The connector box at the rear of a robot's base is closed by a flat steel plate, and the joint has to keep out dust and splashes to IP54. Please design its seal.

In its upright rear face the box has a window of 256 × 124 mm with 10 mm corners. Round it runs a recess, 268 × 136 outside, also with 10 mm corners, 2 mm deep. The plate is screwed down until it meets the metal outside the recess, so the seal must not hold it off. Fitters take the plate off now and then and put it back. Nothing else loads the joint. We need 150 a year.

The recess sets the gap at 2 mm, so the seal must be soft enough to close to that under a few screws. Closed-cell foam does so and does not soak up water.

The sheet is 3 thick and is squeezed by a third, which gives it something to press back with while the plate still lands on metal.

The frame follows the window inside. Outside it is 267.6 × 135.6, 0.2 short of the recess on every side, so it drops in without buckling. That leaves a strip 5.8 wide.

The sheet is self-adhesive on one face, which sticks to the floor of the recess. The recess has no wall toward the window, so with the plate off the long top strip of a loose frame sags into the window, and the plate can then close without foam behind its upper edge. The floor is wiped free of grease before the frame goes in, and the foam stays on the base when the plate comes off.

It is laser-cut in one piece, with no joint at the corners to leak. At 150 a year that also saves a cutting die.

CAD program (CadQuery, mm):

```python
"""Plate gasket."""

import cadquery as cq

WINDOW_W = 256
WINDOW_H = 124
FOAM_T = 3
FOAM_W = 6


def oblong(w, h, r):
    return cq.Sketch().rect(w, h).vertices().fillet(r).reset()


def foam_outline(w, h):
    """Round a window, and just inside its recess."""
    return oblong(w + 2 * FOAM_W - 0.4, h + 2 * FOAM_W - 0.4, 10).face(oblong(w, h, 10), mode="s")


# self-adhesive on the face at z = 0, which lies on the recess's floor
gasket = cq.Workplane("XY").placeSketch(foam_outline(WINDOW_W, WINDOW_H)).extrude(FOAM_T)

result = gasket
```
